- The face of a teaching robot's turning head: it carries an ultrasonic module and joins it to a servo horn.
- Datum: the pan axis and the underside of the horn's arms.
- Horn: two arms with 1.7 mm holes 24 mm apart. Its 7 mm hub reaches 3.2 mm below the arms.
- Servo tower: 11 mm across, topping out 3.6 mm below the arms.
- Module: board 45 x 20 mm, upright, its front 9.9 mm ahead of the axis and its middle 15.4 mm up. Holes are 41 x 16.5 mm apart.
- On the board's front: two 16 mm cans 26 mm apart; four solder joints at 2.54 mm pitch, 8.1 mm above the middle; a crystal 10.2 x 3.9 mm, 6.7 mm below it.
- Motion: 90° each way at up to 500°/s, with a 9 g module.
- Room: a battery box stands 33.8 mm behind the axis.
- 4,000 a year; it is what pupils see first.

One bent sheet can be both face and bracket. I cut it by laser from 3 mm acrylic and bend it hot, so there is no mould and no second piece to align.

The foot lies under the horn's arms. At 3 mm thick it clears the servo tower by 0.6 mm, so 4 mm sheet would rub. A 7.4 mm hole passes the horn's hub, and two 2.2 mm holes take its screws.

The bend has a 3 mm inner radius and a neck 24 mm wide. Slits of 1.2 mm beside the neck let it bend without dragging the chin along.

The cans pass through 16.4 mm holes. Slots for the solder joints and the crystal let the board lie flat on the mask's rear. The thinnest bridge, between crystal slot and can hole, is 1.4 mm; the 9 g module loads it little, but a hard knock could crack it.

The outline rises into two ears. They stay within 31 mm of the pan axis, clear of the battery box.

CAD program (CadQuery, mm):

```python
"""Mask. Cut flat and bent hot. Its face lies on z = 0 and its foot rises along +z.

The origin is midway between the cans, and +y is up on the robot. The pan axis is at z = 12.9, the underside of the horn's arms at y = -15.4.
"""

import cadquery as cq

SIDES = (1, -1)
M2_HOLE = 2.2
WHEEL_D = 43
AXLE_Z = WHEEL_D / 2
MOTOR_H = 10
DECK_T = 3
PILLAR_L = 40
LOW_UNDER = AXLE_Z + MOTOR_H / 2
LOW_TOP = LOW_UNDER + DECK_T
HIGH_UNDER = LOW_TOP + PILLAR_L
HIGH_TOP = HIGH_UNDER + DECK_T
PAN_Y = -53.3
SPLINE_TOP = 15
HORN_HUB_D = 7
HORN_PITCH = 24
EYE_Z = 103.3
EYE_PITCH = 26
CAN_D = 16
SONAR_BOLTS = (41, 16.5)
CRYSTAL_Y = -6.7
HEADER_Y = 8.1
MASK_Y, MASK_T, MASK_BEND_R = -66.2, 3, 3
NECK_W = 24
RELIEF_W = 1.2  # slits beside the neck give its bend room
FOOT_W, FOOT_BEHIND = 32, 7
FOOT_TOP = HIGH_TOP + SPLINE_TOP + 0.4
BEND_Y = FOOT_TOP + MASK_BEND_R - EYE_Z
CHIN_Y, BROW_Y = -16.2, 16.3
MASK_CORNERS = [(21.5, CHIN_Y, 10), (26.2, -6, 20), (26.7, 3.5, 22), (25.2, 9.4, 1.5), (28.1, 19.4, 2.8), (11, BROW_Y, 15)]
MASK_SCREWS = [(s * SONAR_BOLTS[0] / 2, k * SONAR_BOLTS[1] / 2) for s in SIDES for k in SIDES]


def mask_face():
    """The upright part of the mask, down to where the bend begins."""
    relief = NECK_W / 2 + RELIEF_W
    half = [(NECK_W / 2, BEND_Y, 0), (NECK_W / 2, BEND_Y + RELIEF_W, RELIEF_W / 2 - 0.1), (relief, BEND_Y + RELIEF_W, RELIEF_W / 2 - 0.1), (relief, CHIN_Y, 1), *MASK_CORNERS]
    corners = half + [(-x, y, r) for x, y, r in reversed(half)]
    face = cq.Workplane("XY").polyline([c[:2] for c in corners]).close().extrude(MASK_T)
    for x, y, r in corners[1:-1]:
        corner = cq.selectors.NearestToPointSelector((x, y, MASK_T / 2))
        face = face.edges("|Z").edges(corner).fillet(r)
    header = (
        cq.Workplane("XY", origin=(0, HEADER_Y, 0))
        .rect(10.5, 3)
        .extrude(MASK_T)
        .edges("|Z")
        .fillet(0.3)
    )
    return (
        face.pushPoints([(s * EYE_PITCH / 2, 0) for s in SIDES])
        .circle(CAN_D / 2 + 0.2)
        .cutBlind(MASK_T)
        .pushPoints(MASK_SCREWS)
        .circle(M2_HOLE / 2)
        .cutBlind(MASK_T)
        .pushPoints([(0, CRYSTAL_Y)])
        .slot2D(11, 4.7)
        .cutBlind(MASK_T)
        .cut(header)
    )


def mask_foot():
    """The foot, from the end of the bend along +z; it is bolted under the horn"""
    axis = PAN_Y - MASK_Y - MASK_T - MASK_BEND_R
    length = axis + FOOT_BEHIND - 1.5
    plane = cq.Workplane("XZ", origin=(0, BEND_Y - bend_z, bend_z))
    neck = plane.moveTo(0, axis / 2).rect(NECK_W, axis).extrude(-MASK_T)
    return (
        cq.Workplane("XZ", origin=(0, BEND_Y - bend_z, bend_z))
        .moveTo(0, 1.5 + length / 2)
        .rect(FOOT_W, length)
        .extrude(-MASK_T)
        .edges("|Y")
        .fillet(3)
        .union(neck)
        .pushPoints([(0, axis)])
        .circle(HORN_HUB_D / 2 + 0.2)
        .cutBlind(-MASK_T)
        .pushPoints([(s * HORN_PITCH / 2, axis) for s in SIDES])
        .circle(M2_HOLE / 2)
        .cutBlind(-MASK_T)
    )


bend_z = MASK_T + MASK_BEND_R
bend = (
    cq.Workplane("XZ", origin=(0, BEND_Y, 0))
    .moveTo(0, MASK_T / 2)
    .rect(NECK_W, MASK_T)
    .revolve(90, (0, bend_z, 0), (-1, bend_z, 0))
)

result = mask_face().union(bend).union(mask_foot())
```
